Background: the outer joint of an artificial finger is a fork on the fingertip and a tongue on the link behind it. This part is the axle. A pair of hands has eight such joints, which makes 240 a year.

Requirements, measured across the finger from the fork's entry face:
- Fork 15 mm wide with a 7 mm slot in the middle; nothing may stand out at either side.
- Tongue 6.4 mm thick, bore 5.9 mm; it turns through 90° on this part.
- Entry recess 1.8 mm deep, 7 mm along the finger (2.65 toward the knuckle, 4.35 toward the tip) and 6 mm across that.
- Fork bore 5.7 mm, with a flat 2.55 mm from the axis on the knuckle side. From 11.2 to 11.7 mm it narrows to 4.7 mm between back and palm; from 13.1 mm it opens to 6.1 mm.
- Worst load: the fork drags the axle toward the fingertip with 150 N, and the tongue holds it back.
- Fitted by hand, removable, no loose parts.

The 150 N always acts along the finger, so the section is arranged for that direction. The slit that makes the end springy lies in the same plane, and both prongs bear on edge. The single flat faces the knuckle, where the fork pushes on it. The tongue bears on the round side.

The shank is 5.5 mm and 15 mm long. Each cheek takes 75 N; over the 15 mm² left at the slit and waist that is 5 MPa in shear. Bending is higher, an estimated 33 MPa, still to be tested.

The pin narrows to 4.5 mm only just before its barbs. These are no wider than the shank, so they pass the tongue's bore without scoring it. In the fork's throat each prong closes by 0.4 mm, and the slit opens to 1.3 mm at the tip to allow it. The off-centre head, 5.6 × 6.6 mm, seats only one way round.

It is printed solid in PLA on its flat, with layers along the prongs.

CAD program (CadQuery, mm):

```python
"""Fingertip pin."""

import math
import cadquery as cq

STOP_GAP = 0.1
BARB_LAND, BARB_LEAD = 0.4, 25
FINGER_W = 15

d, flat, lift = 5.5, 5.2, 0.15
head_w, head_h, head_l = 5.6, 6.6, 1.8
waist, waist_l = 4.5, 3.8
barb_l = 1.8
slit, root, slit_l = 1.3, 0.8, 11.6
length = FINGER_W

bed, barbs = lift - flat / 2, length - barb_l

pin = cq.Workplane("YZ").circle(d / 2).extrude(barbs)
pin = pin.cut(
    cq.Workplane("XY")
    .pushPoints([(length - waist_l, way * (waist + d) / 2) for way in (1, -1)])
    .box(waist_l, d, d, centered=(False, True, True))
)
pin = pin.union(cq.Workplane("YZ", origin=(barbs, 0, 0)).circle(d / 2).extrude(BARB_LAND))
pin = pin.union(
    cq.Workplane("YZ", origin=(barbs + BARB_LAND, 0, 0))
    .circle(d / 2)
    .extrude(barb_l - BARB_LAND, taper=BARB_LEAD)
)

pin = pin.intersect(
    cq.Workplane("XY", origin=(0, 0, bed))
    .box(length, 2 * d, flat + 2 * lift, centered=(False, True, False))
)
pin = pin.union(
    cq.Workplane("XY", origin=(0, 0, bed))
    .box(head_l - STOP_GAP, head_w, head_h, centered=(False, True, False))
)

root_x = length - slit_l + root / 2
pin = pin.cut(
    cq.Workplane("XY")
    .moveTo(root_x, root / 2)
    .threePointArc((root_x - root / 2, 0), (root_x, -root / 2))
    .lineTo(length, -slit / 2)
    .lineTo(length, slit / 2)
    .close()
    .extrude(d, both=True)
)

result = pin
```
